A drone's spray lance is a phenolic laminate tube, 20 mm outside with a 1 mm wall, held in split saddles. This piece is one half of such a saddle, 360 a year. From the tube's axis, the opposite half begins 0.2 mm beyond the centre line. Two M3 screws draw the halves together, 14 mm to each side of the axis. A flat plate rests on this half's back, 16.5 mm from the axis. The tube must not turn: a 10 N knock at the end of the spray bar, 555 mm out, twists it with 5.6 N·m, which in the worst place comes from one end to two of these halves, 184 mm apart along the tube, each facing a half without a dowel. Along the tube there is room for 10 mm. Mist reaches it.

Friction on a smooth tube is an uncertain guard against roll, so each half gets a dowel that stands in the tube's wall. To pass half the twist to the farther dowel, the tube between the two would have to twist by about 2°, so the nearer dowel takes most of it and is counted as taking all: 5.6 N·m / 10 mm = 560 N. On a 4 mm dowel in a 1 mm wall that is 140 MPa, without counting friction. A phenolic tube bears about 100 MPa, so the dowel alone could crush its hole. This half is therefore also bonded to the tube with epoxy, both faces roughened: on the saddle's 235 mm² the 560 N are 2.4 MPa, which epoxy bears well. The half still unscrews from the opposite one. The dowel sets the tube's roll while the epoxy cures.

The half is milled from 6061 plate, 8 mm along the tube and 36 mm wide. The 3.98 mm dowel hole is reamed through the crown, where 6.5 mm of metal hold a pressed-in dowel. The saddle's face stands 0.2 mm back from the centre line, so the screws pull on the tube before the halves meet.

The 3.4 mm screw holes leave 2.3 mm of metal toward the tube and as much outside. The back is flat for the plate.

CAD program (build123d, mm):

```python
"""Tube clamp. Its dowel stands in the lance tube's wall and sets the tube's roll; epoxy between saddle and tube, both roughened, keeps it."""

from build123d import *

CLEAR = {3: 3.4, 4: 4.5, 5: 5.5, 6: 6.6}
TUBE_D = 20
CLAMP_W = 36
CLAMP_T = 8
CLAMP_H = 16.5
CLAMP_GAP = 0.2
CLAMP_BOLTS = 28
KEY_D = 4
UP = (Align.CENTER, Align.CENTER, Align.MIN)
CUT = Mode.SUBTRACT
Y = Vector(0, 1, 0)


def rod(at, along, d, length, mode=Mode.ADD):
    with Locations(Plane(at, z_dir=along)):
        Cylinder(d / 2, length, align=UP, mode=mode)


def saddle(height):
    with BuildSketch() as sketch:
        with Locations((0, CLAMP_GAP)):
            RectangleRounded(CLAMP_W, height - CLAMP_GAP, 0.8, align=(Align.CENTER, Align.MIN))
        Circle(TUBE_D / 2, mode=CUT)
    return sketch.sketch


with BuildPart() as clamp:
    extrude(saddle(CLAMP_H), CLAMP_T / 2, both=True)
    for s in (-1, 1):
        rod((s * CLAMP_BOLTS / 2, 0, 0), Y, CLEAR[3], CLAMP_H, CUT)
    rod((0, 0, 0), Y, KEY_D - 0.02, CLAMP_H, CUT)

result = clamp.part
```
